- Earths a sliding steel tray to the cage around it, takes up the play between them, and earths the tray's hinged cover.
- Datum: y = 0 at the joint between the tray's front flange and the plastic front piece; y forward, z up from the tray's underside, x from the middle.
- The joint is flat from z 3.9 to 8 and is closed by two 2 mm screws at x -8.8 and 9.2, z 5.8.
- Tray roof: outer face at z 10.5, with three slots 5.4 mm wide at x -8, 0 and 8, running back to y -4.
- Cage ceiling: anywhere from z 10.5 to 10.8. It slides over the part from the rear at each insertion and must not catch an edge.
- Cover's hook: its top is at y -2.4, z 3.45, reached through a 4 mm gap in the flange at x 0, between z 3.9 and 6.7.
- Contact must return after the part has been pressed flush with the roof.
- 20,000 a year.

One strip can do both earthing jobs if it is clamped in the joint. It is hard 301 spring stainless, 0.05 mm thick, cut and bent in a progressive die. The strip is 26 mm wide, with two 2.2 mm screw holes.

Three fingers, each 4.5 mm wide, rise from it and arch back over the roof. Their crests stand 1.1 mm above it, so the cage presses them by 0.8 to 1.1 mm across its play. Their tips dip to z 10.2, below the roof's face, where the cage cannot catch them.

A fourth finger, 3 mm wide, bends down through the gap in the flange. Free, its lowest point is at z 2.8, so the hook lifts it by about 0.65 mm. All bends follow a 1 mm radius, 20 times the thickness, which suits hard strip. The contact forces are to be measured.

CAD program (CadQuery, mm):

```python
"""Finger comb. Drawn free. The rack's cage presses three fingers down by about 0.9; a fourth earths the cover and keeps its hook on the pin."""

import cadquery as cq

FLANGE_Z = 3.9
FINGER_XS = (-8, 0, 8)
FINGER_W = 4.5
SLOT_Z = 8
CLEAR_D = 2.2
FRONT_SCREW_AT = [(-8.8, 5.8), (9.2, 5.8)]  # x, z
COMB_T, COMB_W, COMB_TOP, COMB_R = 0.05, 26, SLOT_Z, 1
FINGER = [(0, FLANGE_Z), (0, 10.5), (-1.9, 11.9), (-3.7, 10.2)]
EARTH_W, EARTH_GAP, EARTH_Z = 3, 4, 6.7  # finger that earths the cover, and its gap in strip and flange
EARTH = [(0, EARTH_Z), (0, 6.2), (-2, 2.5), (-4, 3.5)]


def spring_finger(line, width):
    """A strip along the middle line (y, z), whose bends all turn the same way."""
    points = [cq.Vector(0, y, z) for y, z in line]
    runs = [(b - a).normalized() for a, b in zip(points, points[1:])]
    axis = runs[0].cross(runs[1]).normalized()
    normals = [axis.cross(run) for run in runs]  # towards the inside of the bends
    mitres = [
        (a + b) * (COMB_T / 2 / (1 + a.dot(b)))
        for a, b in zip(normals[:1] + normals, normals + normals[-1:])
    ]
    inner = [p + m for p, m in zip(points, mitres)]
    outer = [p - m for p, m in zip(points, mitres)]
    profile = cq.Wire.assembleEdges(
        cq.Wire.makePolygon(inner).fillet(COMB_R - COMB_T / 2).Edges()
        + [cq.Edge.makeLine(inner[-1], outer[-1])]
        + cq.Wire.makePolygon(outer).fillet(COMB_R + COMB_T / 2).Edges()
        + [cq.Edge.makeLine(outer[0], inner[0])]
    )
    return cq.Workplane("YZ").add(profile).toPending().extrude(width / 2, both=True)


# strip, clamped behind the bezel
comb = cq.Workplane("XY", origin=(0, 0, FLANGE_Z)).box(
    COMB_W, COMB_T, COMB_TOP - FLANGE_Z, centered=(True, True, False)
)
for x in FINGER_XS:
    comb = comb.union(spring_finger(FINGER, FINGER_W).translate((x, 0, 0)))

earth_gap = cq.Workplane("XY", origin=(0, 0, FLANGE_Z)).box(
    EARTH_GAP, 2 * COMB_T, EARTH_Z - FLANGE_Z, centered=(True, True, False)
)
screw_holes = (
    cq.Workplane("XZ")
    .pushPoints(FRONT_SCREW_AT)
    .circle(CLEAR_D / 2)
    .extrude(COMB_T, both=True)
)
comb = comb.cut(earth_gap).cut(screw_holes)
comb = comb.union(spring_finger(EARTH, EARTH_W))

result = comb
```
